- Covers a robot joint's brake, carries its drive board and leads the board's heat to the housing. 8,000 a year, indoors.
- Datum: the bearing plate's rim face, round its pilot; angles from the side port.
- Plate: pilot Ø114.96, 1.5 high; slot for a Ø2.5 dowel at radius 64, 195°; six M3 standoffs at radius 64, from 30°.
- Inside: Ø39 code ring up to z = 22.8. The brake pin's Ø3.9 tip slides at radius 34, 180°.
- Board: underside z = 26, over a 0.4 pad; bore Ø24.3; M3 at radius 54 (75°, 165°, 300°), Ø2.5 dowel at 260°.
- Solder pins: radius 26.5 at 0° and ±120°; two more 5 mm to either side of the brake pin's tip.
- Read head hangs 2.5 below the board, radius 17, −60°.
- Wire tube's bearing: Ø21 × 4, top z = 30.3.
- Cable bridge: two M3, radius 23.5, 30° and 210°.
- Harness passes at 0°, radius 64; motor leads at 120°, from radius 53; both are tied to the wall.

One piece should hold bearing, board and brake pin, so that the read heads stay true to their rings. It is a cup: a 2.5 mm flange clamped under the standoffs, a 2.5 mm wall and a 4 mm roof at z = 25.6.

The wall is the heat's way out. Its 923 mm² over 19 mm, in 6061, costs about 0.12 K a watt. Forging gives the cup with little waste; turning and milling then finish the seats.

A boss rises through the board to hold the bearing in a Ø21.01 seat. Under it a Ø41 recess clears the code ring by 1 mm all round and 0.5 mm above. A reamed Ø4 hole guides the pin's tip, and the roof round it keeps the pin in when the board is off. Pockets 1.5 mm deep clear the solder pins, and a window lets the read head through. Two 12 mm slots, open outward, pass the wires, with Ø3 holes above for their ties.

The part in build123d (millimetres):

```python
"""Brake cover large. Here z = 0 is the joint's origin, 19.5 below the brief's datum; the side port lies toward +X."""

import math
from collections import defaultdict, namedtuple
from dataclasses import dataclass
from build123d import *

LEAD_IN = 0.5
EDGE = 0.3
SEAT = 0.005  # bearing and seal seats, on the radius
PITCH = {3: 0.5, 4: 0.7, 5: 0.8, 6: 1, 8: 1.25, 10: 1.5}
CLEARANCE = {3: 3.4, 4: 4.5, 5: 5.5, 6: 6.6, 8: 8.5, 10: 11}
BAND_WALL = 1
BAND_STRETCH = 0.0125
BAND_SEAT = 1
GAP = 0.5
SPIGOT = 2.5
COLLAR_PLUG = 10
RIB = 3.5
O_RING_DEPTH = 0.75
PLATE_SPIGOT = 4
PLATE_FLANGE = 2
PLATE_LIP = 2.5
COVER_FLANGE, COVER_WALL, COVER_BOSS, ROOF, ROOF_POCKET, ROOF_SLOT, ROOF_SLOT_RUN = 2.5, 2.5, 1.5, 4, 1.5, 6, 8
COVER_DOWEL = 2.5
COVER_DOWEL_ANGLE = 195
BOARD_DOWEL_ANGLE = 260
PAD_FITTED = 0.4
STAR = 1.5
WASHER = 1
SHIM = 0.8
PIN_R = 2.5
PIN_HEAD = 2.2
PIN_GUIDE_R = 2
PIN_FLOAT = 0.3
SOLENOID_PINS = 10
MAGNET_RING = 2
RING_HUB = 3
READER, READER_SIZE, READER_GAP, READER_ANGLE = 2.5, (5, 10), 0.7, -60
RING_NUT = 2
RING_PITCH = 0.5
BOARD_RISE = 20  # above the rear bearing
BOARD = 1.6
BRIDGE_RISE = 11
BRIDGE_ANGLE = 30
HARNESS_SLOT = 12
TIE_REACH, TIE_WIDTH, TIE_HOLE = 4, 2.5, 3
Plug = namedtuple("Plug", "name depth width columns rows pitch pin")
ARM_HARNESS = Plug("Harness", 8.4, 8.4, 2, 2, 4.2, 1.8)


@dataclass(eq=False)
class Module:
    """One size of joint module."""
    name: str
    r: float  # skin: radius, wall, output end, port shoulder, band width
    wall: float
    end: float
    port: float
    band: float
    rim: float  # cap: height and slope of its rim and of its top, taper, corner
    rim_slope: float
    top: float
    top_slope: float
    taper: float
    corner: float
    cap_wall: float
    post_r: float  # standoffs: radius, and the length at each angle
    posts: dict
    slide: float  # connection: slide ring, pilot, neck, lip, bore
    pilot_r: float
    neck_r: float
    lip_r: float
    lip: float
    bore_r: float
    clamp_screw: tuple  # thread, length, radius, seat
    dowel: float
    gear_z: float  # gear: face of the circular spline; catalogue sizes, but for the wrist's flange and its screw circle, which are made to order
    floor: float
    gear_size: int
    gear_r: float
    gear_height: float
    gear_pitch_r: float
    spline_r: float
    spline_height: float
    spline_pitch_r: float
    teeth_r: float
    screw: int
    gear_screw: int
    output_screw: int
    cord: float  # the O-rings on the gear's two faces: cord and bores
    land_ring: float
    spline_ring: float
    stator_r: float  # motor
    rotor_r: float
    stack: float
    coil: float
    shaft_r: float  # shaft, its bearings, seals and key
    shaft_bore_r: float
    shoulder_r: float
    bearing: tuple  # name, outside radius, width, inner ring's radius
    seal_r: float
    output_seal_r: float
    seal: float
    key: tuple  # side, length, depth in the shaft
    circlip: tuple  # groove's radius, thickness, width
    star_r: float  # brake, encoders, wires
    nut_r: float
    disc: tuple  # the clutch's disc spring: outside, bore, thickness, free and fitted height
    shim_r: float
    flat_r: float
    ring_r: float
    tube_bore_r: float
    tube_seat_r: float
    tube_bearing: tuple
    board_screws: tuple
    motor_angle: float
    plug: Plug
    wire: float
    tube_wire: float
    lead: float
    lead_hole: int
    kt: float  # Nm an ampere, low enough for full speed on 42 V, and the phase current's peak
    amps: float
    rated: float
    peak: float
    speed: float

    def __post_init__(self):
        self.band_r = self.r - BAND_WALL
        self.band_grip = round(BAND_STRETCH * self.band_r, 1)
        self.shoulder = self.end + self.band  # where the next piece's skin begins
        self.clamp = self.band - BAND_SEAT - self.slide - 2 * GAP
        self.nose = BAND_SEAT + GAP + self.clamp / 2 if self.lip else self.band - self.slide - GAP
        self.seam_z = self.nose - self.shoulder
        self.land_z = self.gear_z + self.gear_height
        self.web_z = self.land_z + 1 + self.wall
        self.seal_z = self.land_z - 1
        self.front_z = self.seal_z + 2
        self.stack_z = self.web_z + 2 + self.coil
        self.rear_z = self.stack_z + self.stack + self.coil + max(2, 9 - self.bearing[2])
        self.sleeve_r = self.stator_r + RIB
        self.sleeve_z = self.rear_z + PLATE_SPIGOT
        self.plate_z = self.rear_z + self.bearing[2] + PLATE_LIP
        self.pin_z = self.plate_z + PIN_FLOAT
        self.star_z = self.pin_z + PIN_HEAD + GAP
        self.washer_z = self.star_z + STAR
        self.shim_z = self.washer_z + WASHER + self.disc[4]
        self.nut_z = self.shim_z + SHIM
        self.board_z = self.rear_z + self.bearing[2] + BOARD_RISE
        self.shaft_top = self.board_z - READER - READER_GAP
        self.motor_ring_z = self.shaft_top - MAGNET_RING
        self.motor_ring_bore_r = self.shaft_bore_r + 1
        self.cover_r = self.post_r - 4
        self.cover_bore_r = self.cover_r - COVER_WALL
        self.cover_z = self.sleeve_z + PLATE_FLANGE
        self.post_z = self.cover_z + COVER_FLANGE
        self.roof_z = self.board_z - PAD_FITTED
        self.ceiling_z = self.roof_z - ROOF
        self.tie_z = self.ceiling_z - TIE_WIDTH
        self.boss_r = self.tube_bearing[1] + COVER_BOSS
        self.board_top = self.board_z + BOARD
        self.board_r = self.post_r + 4
        self.board_screw_at = self.cover_bore_r - 3.5
        self.ring_z = self.board_top + READER + READER_GAP
        self.tube_r = self.shaft_bore_r - 1
        self.tube_foot = self.seam_z + (SPIGOT + GAP if self.lip else 1 - COLLAR_PLUG)
        self.tube_bearing_z = self.ring_z - GAP - self.tube_bearing[2]
        self.ring_nut_z = self.ring_z + RING_HUB
        self.tube_thread_z = self.ring_nut_z - 1.5 * RING_PITCH
        self.tube_top = self.ring_nut_z + RING_NUT + GAP
        self.bridge_z = self.board_top + BRIDGE_RISE
        self.bridge_at = self.ring_r + 4
        self.cam_top = self.gear_z + self.key[1] + 5
        self.cam_foot = self.gear_z + 2.5
        self.key_z = self.cam_top - 2 - self.key[1] / 2
        self.groove = self.cord * O_RING_DEPTH
        self.pin_at = self.star_r + PIN_R + GAP
        self.socket_at = self.ring_r + 7
        self.reader_at = self.ring_r - READER_SIZE[0] / 2
        self.lead_at = self.stator_r - 3 - self.lead / 2
        self.wire_at = self.cover_r + TIE_REACH


LARGE = Module("large", r=75.5, wall=4.5, end=80, port=81, band=15, rim=59, rim_slope=19, top=91, top_slope=5, taper=3, corner=12, cap_wall=2.5,
               post_r=64, posts={30: 65, 90: 60, 150: 55, 210: 55, 270: 60, 330: 65},
               slide=2.5, pilot_r=56, neck_r=61, lip_r=64.5, lip=2.7, bore_r=52, clamp_screw=(4, 16, 69.5, 8), dowel=3,
               gear_z=-74, floor=6, gear_size=32, gear_r=71, gear_height=36, gear_pitch_r=66, spline_r=55, spline_height=14,
               spline_pitch_r=50, teeth_r=41, screw=5, gear_screw=35, output_screw=16, cord=1.5, land_ring=116, spline_ring=85,
               stator_r=57.5, rotor_r=36, stack=26, coil=8,
               shaft_r=12.5, shaft_bore_r=9, shoulder_r=15, bearing=("6005", 23.5, 12, 16), seal_r=16, output_seal_r=16, seal=4,
               key=(3, 10, 1.8), circlip=(11.45, 1.2, 3), star_r=31, nut_r=11, disc=(50, 25.4, 0.9, 2.1, 1.7), shim_r=17.5, flat_r=11.5,
               ring_r=19.5, tube_bore_r=6.5, tube_seat_r=7.5, tube_bearing=("6702", 10.5, 4, 9), board_screws=(75, 165, 300),
               motor_angle=120, plug=ARM_HARNESS, wire=3, tube_wire=3, lead=3, lead_hole=12, kt=0.17, amps=35, rated=330, peak=433, speed=120)
DOWN = (Align.CENTER, Align.CENTER, Align.MAX)


def section(profile):
    """Half section about Z through (r, z); a third number chamfers that corner, a fourth rounds it."""
    corners = []
    for k, p in enumerate(profile):
        if len(p) == 3:
            here = Vector(p[:2])
            corners += [here + (Vector(q[:2]) - here).normalized() * p[2] for q in (profile[k - 1], profile[(k + 1) % len(profile)])]
        else:
            corners.append(Vector(p[:2]))
    with BuildSketch(Plane.XZ) as sketch:
        with BuildLine():
            Polyline(corners, close=True)
        make_face()
        for r, z, _, radius in (p for p in profile if len(p) == 4):
            fillet(sketch.vertices().sort_by_distance((r, z, 0))[0], radius)
    return sketch.sketch


def around(count, first=0):
    return [first + k * 360 / count for k in range(count)]


def polar(r, angle, z=0):
    return Vector(r * math.cos(math.radians(angle)), r * math.sin(math.radians(angle)), z)


Bore = namedtuple("Bore", "at along d depth kind sink pitch", defaults=("drill", 0, 0))


def axial(r, angles, z, way, *hole):
    return [Bore(polar(r, a, z), Vector(0, 0, way), *hole) for a in angles]


def radial(r, angles, z, *hole):
    return [Bore(polar(r, a, z), polar(-1, a), *hole) for a in angles]


def carried(place, holes):
    return [h._replace(at=(place * Pos(h.at)).position, along=(place * Pos(h.along)).position - place.position) for h in holes]


def seats(holes, proud=0):
    """Places for the screws of these holes, their heads so far outside the mouth."""
    return [Plane(h.at - h.along * proud, z_dir=-h.along).location for h in holes]


def drill(holes):
    """Cuts the holes in the part that is being built."""
    alike = defaultdict(list)
    for h in holes:
        alike[h[2:]].append(h)
    for (d, depth, kind, sink, fine), group in alike.items():
        with Locations(seats(group)):
            Cylinder(d / 2, depth, align=DOWN, mode=Mode.SUBTRACT)
            if kind == "tap":
                pitch = fine or PITCH[d]
                Cylinder((d - pitch) / 2, depth + 2 * pitch, align=DOWN, mode=Mode.SUBTRACT)
            if kind == "ream":
                Cylinder(d / 2 - 0.1, depth + 0.6, align=DOWN, mode=Mode.SUBTRACT)
            if sink:
                Cone(d / 4, sink / 2, sink / 2 - d / 4, align=DOWN, mode=Mode.SUBTRACT)


def wire_slots(j):
    """Radius of the round end, angle and width of the open slots for the harness and for the motor leads."""
    return [(j.cover_r + GAP + HARNESS_SLOT / 2, 0, HARNESS_SLOT), (j.lead_at + 2, j.motor_angle, j.lead_hole)]


def wire_ways(j):
    """Cuts those slots in the plate or cover that is being built; they end below the brake star."""
    with BuildSketch(Plane.XY.offset(j.rear_z)) as ways:
        for r, angle, width in wire_slots(j):
            with Locations(Rot(0, 0, angle) * Pos(r + 10, 0)):
                SlotCenterToCenter(20, width)
    extrude(ways.sketch, j.star_z - j.rear_z, mode=Mode.SUBTRACT)


def cover_profile(j):
    seat_r, recess_r, recess_z, top = j.tube_bearing[1] + SEAT, j.ring_r + 1, j.shaft_top + GAP, j.ring_z - GAP
    return [(j.cover_bore_r, j.cover_z, EDGE), (j.board_r, j.cover_z, EDGE), (j.board_r, j.post_z, EDGE), (j.cover_r, j.post_z, 0, 0.8),
            (j.cover_r, j.roof_z, LEAD_IN), (j.boss_r, j.roof_z), (j.boss_r, top, EDGE), (seat_r, top, EDGE), (seat_r, recess_z),
            (recess_r, recess_z), (recess_r, j.ceiling_z), (j.cover_bore_r, j.ceiling_z, 0, 0.8)]


def board_taps(j):
    return axial(j.board_screw_at, j.board_screws, j.roof_z, -1, 3, ROOF, "tap through")


def bridge_taps(j):
    return axial(j.bridge_at, around(2, BRIDGE_ANGLE), j.roof_z, -1, 3, ROOF, "tap through")


def board_dowel_hole(j):
    return axial(j.board_screw_at, [BOARD_DOWEL_ANGLE], j.roof_z, -1, COVER_DOWEL, ROOF + 1, "ream")


def cover_dowel_hole(j):
    return axial(j.post_r, [COVER_DOWEL_ANGLE], j.cover_z, 1, COVER_DOWEL, COVER_FLANGE + 1, "ream")


def solder_pockets(j):
    """Room for the pins of the harness sockets and of the solenoid."""
    coil = carried(Pos(-j.pin_at, 0, 0), axial(SOLENOID_PINS / 2, (90, 270), j.roof_z, -1, 3, ROOF_POCKET, "flat"))
    return axial(j.socket_at, (0, -j.motor_angle), j.roof_z, -1, math.ceil(j.plug.width + 3), ROOF_POCKET, "flat") + coil


def roof_holes(j):
    guide = axial(j.pin_at, [180], j.roof_z, -1, 2 * PIN_GUIDE_R, ROOF + 1, "ream")
    return board_taps(j) + bridge_taps(j) + board_dowel_hole(j) + guide + solder_pockets(j)


def cover_flange_holes(j):
    return axial(j.post_r, j.posts, j.cover_z, 1, CLEARANCE[3], COVER_FLANGE) + cover_dowel_hole(j)


def tie_holes(j):
    return radial(j.cover_r, (0, j.motor_angle), j.tie_z, TIE_HOLE, COVER_WALL + GAP)


def roof_slots(j):
    """Radius, angle and depth of the window for the motor's read head and of the pocket for the phase socket's pins."""
    return [(j.reader_at, READER_ANGLE, ROOF + GAP), (j.socket_at, j.motor_angle, ROOF_POCKET)]


j = LARGE

with BuildPart() as cover:
    revolve(section(cover_profile(j)), Axis.Z)
    wire_ways(j)
    for r, angle, depth in roof_slots(j):
        with BuildSketch(Plane.XY.offset(j.roof_z)):
            with Locations(polar(r, angle)):
                SlotCenterToCenter(ROOF_SLOT_RUN, ROOF_SLOT, rotation=angle + 90)
        extrude(amount=-depth, mode=Mode.SUBTRACT)
    drill(roof_holes(j) + cover_flange_holes(j) + tie_holes(j))

result = cover.part
```
